A pool toy may run its motors only in water. Two contacts in its belly, 16 mm apart, tell the controller when water joins them. This is one of those contacts.

- Through-hole in the belly: 1.55 mm diameter and 2.4 mm long from the outer face.
- Above it, inside, is a cup of 4 mm diameter and 5.2 mm depth. It is filled with epoxy after assembly, to 0.3 mm below its rim.
- The contact goes in from inside with its wire, 1 mm over the insulation, already soldered on. It must find its own depth, and its outer end must not stand proud.
- It carries a small sensing current in chlorinated water for the toy's life.
- It must not be pushed out or pulled out by a child.
- 200,000 a year.

Chlorinated water and a sensing current would eat plain steel, so I choose stainless 304 wire of 1.5 mm, which drops into the 1.55 mm hole.

A collar sets the depth. It is 3 mm across and 0.8 mm thick, and sits on the cup's floor 2.4 mm above the outer face, so the outer end comes out flush. It also stops the pin from being pulled outward, and the resin over it stops a push inward.

At 200,000 a year, turning the collar from thicker bar would waste most of the metal. Heading makes it in one blow: the collar takes about 3.2 mm of wire, or 2.1 diameters, short enough not to buckle.

Above the collar, 2 mm of pin is left for the solder joint, well below the resin's surface. Solder wets stainless poorly, so the joint needs an acid flux, rinsed off before potting. The total length is 5.2 mm, and the outer end has a 0.2 mm chamfer.

The part in CadQuery (millimetres):

```python
"""Sensor pin. It goes in from inside with its lead soldered on, and ends flush with the keel."""

import cadquery as cq

PIN_D = 1.5
PIN_L = 5.2
PIN_COLLAR = (3, 2.4, 3.2)


def turned(profile):
    """A body of revolution about z from points (radius, z)."""
    return cq.Workplane("XZ").polyline(profile).close().revolve(360, (0, 0, 0), (0, 1, 0))


def pin_profile():
    (across, low, high), radius = PIN_COLLAR, PIN_D / 2
    return [(0, 0), (radius - 0.2, 0), (radius, 0.2), (radius, low), (across / 2, low), (across / 2, high), (radius, high), (radius, PIN_L), (0, PIN_L)]


result = turned(pin_profile())
```
